The moving half of a 48-way control connector rides on a draw-out breaker. It carries flat metal strips on which fixed springs slide.

Datum: its seat's top face (z 0), the middle of its length (x 0) and the middle of the clamped foot (y 0); y rearward.

- Clamps at both ends grip a foot 24 wide and 4 high, from x ±120 to ±133.
- 24 columns at 9.75 pitch, two strips each, 1.8 wide and 1 thick, at 4.875 pitch; their contact face is at z 33.
- Each strip folds down behind the block, its rear face at y 21, and returns forward to a solder lug, 3 x 1, on the column's centre line at z 10 or 21. The lugs must stick out at the front and be held firmly. Between y -20 and -19 barbs widen each lug to 3.4.
- The fixed springs, 1.8 wide, leave over the rear end and must find their strips again.
- The fixed half's underside is at z 35.
- 230 V between neighbours.
- Quantity: 2,000 a year.

Forty-eight small seats at close pitch are a job for injection moulding. PA6 with glass, V0, grips the pressed-in lugs and stands the heat of soldering for a moment.

The block is 240 x 40 and 34 high, 1 mm below the fixed half. Each strip lies in a bed 2.3 wide at the rear and, with draft, 3.0 at the front. The ribs between stand 1 mm above the contact faces at the rear and 0.65 at the front. Strips are 3 mm apart in air; over the rib it is 5.1 at the rear and 4.4 at the front. At the rear the ribs taper to a point over 2.7 mm, so that a returning spring is led into its own bed.

Below, two tiers of chambers open to the rear give the strips' lower legs room and keep the walls thin: 1.45 between columns at the open end. They stop at a 2.8 mm front wall, whose slots of 2.94 x 0.97 take the 3 x 1 lugs with a light press fit. A moulding's tolerance can use that up, so it is the lugs' barbs, 0.23 a side wider than the slot, that hold them. The end chambers are wider, to leave an even outer wall. A 4 mm foot runs out to x ±133 for the clamps.

The part in CadQuery (millimetres):

```python
"""Secondary plug. The moving secondary block; y = 0 is the middle of its foot."""

import math
import cadquery as cq

SIDES = (-1, 1)  # left, right
DRAFT = 0.5
GRIP = 0.03  # press fit of the lugs: twice this off the slot's width, once off its height
COLUMNS, COLUMN_PITCH = 24, 9.75
COLUMN_X = [(k - (COLUMNS - 1) / 2) * COLUMN_PITCH for k in range(COLUMNS)]
WAY_X = [x + s * COLUMN_PITCH / 4 for x in COLUMN_X for s in SIDES]
BED_W = 2.3
LUG_W = 3
STRIP_T = 1
BED_Z = 32
LUG_Z = (10, 21)
PLUG_Y = (91, 133)

front = (PLUG_Y[0] - PLUG_Y[1]) / 2
back, floor, lugs = -front - 2 * STRIP_T, front + 2.8, [(x, z) for x in COLUMN_X for z in LUG_Z]
length = back - front

body = (
    cq.Workplane("XZ", origin=(0, back, (BED_Z + 2) / 2))
    .rect(240, BED_Z + 2)
    .extrude(length, taper=DRAFT)
)
flange = cq.Workplane("XZ", origin=(0, 12, 2)).rect(266, 4).extrude(24, taper=DRAFT)
body = body.union(flange)

# a bed for each contact strip
spread = 2 * length * math.tan(math.radians(DRAFT))
bed = (
    cq.Workplane("XZ", origin=(0, back, BED_Z + 2))
    .rect(BED_W, 4)
    .workplane(offset=length)
    .rect(BED_W + spread, 4 + spread)
    .loft()
    .val()
)
beds = cq.Workplane("XY").pushPoints([(x, 0) for x in WAY_X]).eachpoint(lambda loc: bed.moved(loc))
body = body.cut(beds)

# the ribs' pointed ends lead the wipers into their beds
rib = (COLUMN_PITCH / 2 - BED_W) / 2
nose = (
    cq.Workplane("XY", origin=(0, 0, BED_Z - 2))
    .polyline([(-rib, back), (rib, back), (0.3, back + 2.7), (-0.3, back + 2.7)])
    .close()
    .extrude(4)
    .intersect(
        cq.Workplane("ZX", origin=(0, back, BED_Z + 0.1)).rect(3.8, 4).extrude(3, taper=2)
    )
    .val()
)
noses = (
    cq.Workplane("XY")
    .rarray(COLUMN_PITCH / 2, 1, 2 * COLUMNS + 1, 1)
    .eachpoint(lambda loc: nose.moved(loc))
)
body = body.union(noses)

for low, top in ((2.2, 14.7), (16.3, BED_Z - 2)):  # the end chambers are wider, and leave an even wall
    z = (low + top) / 2
    chambers = (
        cq.Sketch()
        .push([(x, z) for x in COLUMN_X[1:-1]])
        .rect(8.3, top - low)
        .reset()
        .push([(s * (COLUMN_X[-1] + 0.8), z) for s in SIDES])
        .rect(9.9, top - low)
        .reset()
        .vertices()
        .fillet(1.2)
        .reset()
    )
    body = body.cut(
        cq.Workplane("XZ", origin=(0, back, 0))
        .placeSketch(chambers)
        .extrude(back - floor, taper=DRAFT)
    )

lug_plane = cq.Workplane("XZ", origin=(0, front, 0)).pushPoints(lugs)
body = body.cut(lug_plane.circle(3).extrude(-0.6))
body = body.cut(lug_plane.rect(LUG_W - 2 * GRIP, STRIP_T - GRIP).extrude(front - floor))

result = body
```
